Job: the side wall of a conveyor's drive bracket. Two of them stand on the floor, 458 mm apart, and carry a shelf with the gearmotor.

Datum: the floor, at the rear face of the bracket's upright end plate. The end plate is 565 mm high. The shelf runs 565 mm back from it, 8 mm thick, with its top 154 mm above the floor. Both are welded to the cheek.

Loads:
- about 60 kg of gearmotor, shared by the two walls;
- the drive's reaction, 1,000 N m at starting, which presses one wall down and lifts the other;
- when the conveyor is hoisted, 2.5 kN upward on each wall from a sling up to 80 mm wide, which must pass through it above the shelf.

The bracket is painted after welding. We make 240 a year.

The starting torque over 458 mm comes to 2.2 kN up or down in each wall. A flat plate standing on edge takes that easily, so I use 6 mm S235, laser-cut in one piece.

It is 565 mm long, so the shelf is welded along its full length, and 450 high at the end plate, where the weld runs from 100 mm up to the top. Toward the rear the top slopes down to 270 mm. The lower corner at the end plate is cut off by 100 mm, and the free corners are rounded to 12.

The sling passes through a 100 mm hole, centred 138 mm from the end plate and 376 above the floor. Above it remain 24 mm of plate. Taken as a fixed beam over the hole, 2.5 kN x 100 / 8 over 576 mm³ gives 54 N/mm², under a quarter of yield. The wide hole keeps the sling from bunching, but the plate's edge is thin, so the sling needs a protective sleeve there.

The model, in OpenSCAD:

```openscad
// Cheek, drawn lying flat: x runs back from the end plate's rear face, y up from the floor.

$fn = 96;

PLATE = 6;
SHELF_L = 565;
CHEEK_H = 450;
CHEEK_TOP_L = 380;
CHEEK_NOSE_H = 270;
CHEEK_HEEL = 100;
CHEEK_CORNER_R = 12;
SLING_HOLE_D = 100;
SLING_HOLE_AT = [138, 376];

eps = 1;

module outline() {
    difference() {
        // The outline runs on past x = 0, so that the cut there leaves the corners at the end plate sharp
        offset(r = CHEEK_CORNER_R) offset(delta = -CHEEK_CORNER_R)
            polygon([
                [-CHEEK_HEEL, 2 * CHEEK_HEEL],
                [CHEEK_HEEL, 0],
                [SHELF_L, 0],
                [SHELF_L, CHEEK_NOSE_H],
                [CHEEK_TOP_L, CHEEK_H],
                [-CHEEK_HEEL, CHEEK_H]
            ]);
        translate([-CHEEK_HEEL - eps, -eps])
            square([CHEEK_HEEL + eps, CHEEK_H + 2 * eps]);
        translate(SLING_HOLE_AT)
            circle(d = SLING_HOLE_D);
    }
}

linear_extrude(height = PLATE)
    outline();
```
